This part joins an actuator's shaft to its table and meets the end stops. Heights are from the rear face of the 17 x 26 x 5 bearing it carries: the table seats at +6.5 mm with a 17.05 mm socket and M4 screws on an 11 mm circle at 0, 82, 180 and 278 degrees; the shaft is 7 mm thick to -1.5, tapers over 2 mm to a 5 mm pilot ending at +6, and has a flat 3 mm off axis at 180 degrees, onto which M2.5 screws 11 mm apart draw a 17 x 5 x 3 mm bar at -3.5. Two parallel stop bolts with 3 mm tips, 7 mm either side of the axis at -10.5, come in from 180 degrees, end 3 mm short of it and halt the 90 degree swing with up to 860 N; all angles are those at the clockwise stop, seen from the table; room is 24 mm across down to -13; 3,000 a year.

The stops hammer this part, so I use C45 and induction harden the lug: 860 N on a 3 mm tip is about 120 MPa even when it lands square. The rest stays soft for its threads. It is turned, then milled.

The journal is ground to 17.005 mm for a press fit, and a 19.5 mm shoulder backs the bearing. Below -8 mm, two straight cuts at right angles, each 3 mm off the axis, leave a lug with one face for each bolt. It ends at -12.5, half a millimetre above the floor. Radii of 0.5 and 0.8 mm ease its root.

The bar's slot is 5.3 mm wide, and its floor lies 2.6 mm from the axis. The shaft's flat stands 0.4 mm proud of it, so the screws pull on the shaft and take out all play. The bore follows the shaft's taper with 0.5 mm to spare lengthwise, so the shaft never bottoms.

The part in FreeCAD (millimetres):

```python
"""Stopper lever."""

from math import cos, radians, sin, tan
import FreeCAD as App
import Part
from FreeCAD import Vector

LEAD = 0.3
PITCH = {1.6: 0.35, 2: 0.4, 2.5: 0.45, 3: 0.5, 4: 0.7, 5: 0.8}
DRILL_POINT = 140
LUG_FACE = 3
WINDOW_Z = -3.5
SHAFT_D = 5
TABLE_M, TABLE_SCREW_R, TABLE_SCREW_ANGLES = 4, 5.5, (0, 82, 180, 278)      # uneven, so the table goes on one way only
TABLE_THREAD_L = 5.3
LEVER_D, LEVER_TOP, LEVER_UNDER, JOURNAL_D = 19.5, 6.5, -8, 17.005          # journal k5
LUG_Z, LUG_INNER_D, LUG_INNER_R, ROOT_R = -12.5, 9.6, 0.8, 0.5
CLAMP_GAP, SLOT_ROOT_R, SHAFT_FLOAT = 0.4, 0.2, 0.5
RETAINER_SLOT_W = 5.3
RETAINER_M = 2.5
RETAINER_Y = 5.5
RETAINER_THREAD_L = 6
STEM_D = 7
STEM_Z = -1.5
CONE_L = 2
FRONT_FLAT_X = 3
X, Y, Z = Vector(1, 0, 0), Vector(0, 1, 0), Vector(0, 0, 1)


def polar(r, angle):
    return r * cos(radians(angle)), r * sin(radians(angle))


def circle_of(r, angles, z):
    return [Vector(*polar(r, a), z) for a in angles]


def tap_drill(m):
    return round(m - PITCH[m], 2)


def drill_depth(m, thread_length):
    return thread_length + 1.6 * PITCH[m]


def point_length(d):
    return d / 2 / tan(radians(DRILL_POINT / 2))


def half_section(points):
    """The sketch to revolve about z, through (diameter, z) corners."""
    corners = [Vector(d / 2, 0, z) for d, z in points]
    return Part.Face(Part.makePolygon(corners + corners[:1]))


def tapped_hole(m, length):
    d, depth = tap_drill(m), drill_depth(m, length)
    section = half_section([(0, 0), (m, 0), (m, -length), (d, -length), (d, -depth), (0, -depth - point_length(d))])
    return section.revolve(Vector(), Z, 360)


def rims(part, corners):
    """The circular edges at these (diameter, z) corners."""
    return [edge for edge in part.Edges if isinstance(edge.Curve, Part.Circle)
            and any(abs(2 * edge.Curve.Radius - d) + abs(edge.Curve.Center.z - z) < 0.001 for d, z in corners)]


def rounded_box(length, width, height, corner, axis, r):
    """A box with its four edges along the axis rounded."""
    box = Part.makeBox(length, width, height, corner)
    return box.makeFillet(r, [e for e in box.Edges if abs(e.tangentAt(e.FirstParameter).dot(axis)) > 0.9])


LEVER_OUTSIDE = [(JOURNAL_D - 2 * LEAD, LEVER_TOP), (JOURNAL_D, LEVER_TOP - 2 * LEAD), (JOURNAL_D, 0), (LEVER_D, 0), (LEVER_D, LUG_Z)]
LEVER_BORE = [(STEM_D + 2 * LEAD, LEVER_UNDER), (STEM_D, LEVER_UNDER + LEAD), (STEM_D, STEM_Z + SHAFT_FLOAT), (SHAFT_D, STEM_Z + SHAFT_FLOAT + CONE_L)]

lever = half_section([(SHAFT_D, LEVER_TOP), *LEVER_OUTSIDE, (LUG_INNER_D, LUG_Z), (LUG_INNER_D, LEVER_UNDER), *LEVER_BORE]).revolve(Vector(), Z, 360)
lever = lever.makeFillet(LUG_INNER_R, rims(lever, [(LUG_INNER_D, LEVER_UNDER)]))

# Two straight cuts leave the lug, with one face for each stop bolt
lever = lever.cut(rounded_box(LEVER_D, 2 * LEVER_D, LEVER_D, Vector(-LUG_FACE - LEVER_D, -LEVER_D, LEVER_UNDER - LEVER_D), Y, ROOT_R))
lever = lever.cut(rounded_box(2 * LEVER_D, LEVER_D, LEVER_D, Vector(-LEVER_D, LUG_FACE, LEVER_UNDER - LEVER_D), X, ROOT_R))

# The retainer's slot is deeper than the shaft's flat, so that the screws pull on the flat
slot_x = CLAMP_GAP - FRONT_FLAT_X
lever = lever.cut(rounded_box(LEVER_D, 2 * LEVER_D, RETAINER_SLOT_W,
                              Vector(slot_x - LEVER_D, -LEVER_D, WINDOW_Z - RETAINER_SLOT_W / 2), Y, SLOT_ROOT_R))
for y in (RETAINER_Y, -RETAINER_Y):
    hole = tapped_hole(RETAINER_M, RETAINER_THREAD_L)
    hole.Placement = App.Placement(Vector(slot_x, y, WINDOW_Z), App.Rotation(Y, -90))
    lever = lever.cut(hole)
for position in circle_of(TABLE_SCREW_R, TABLE_SCREW_ANGLES, LEVER_TOP):
    lever = lever.cut(tapped_hole(TABLE_M, TABLE_THREAD_L).translated(position))

result = lever.removeSplitter()
Part.show(result)
```
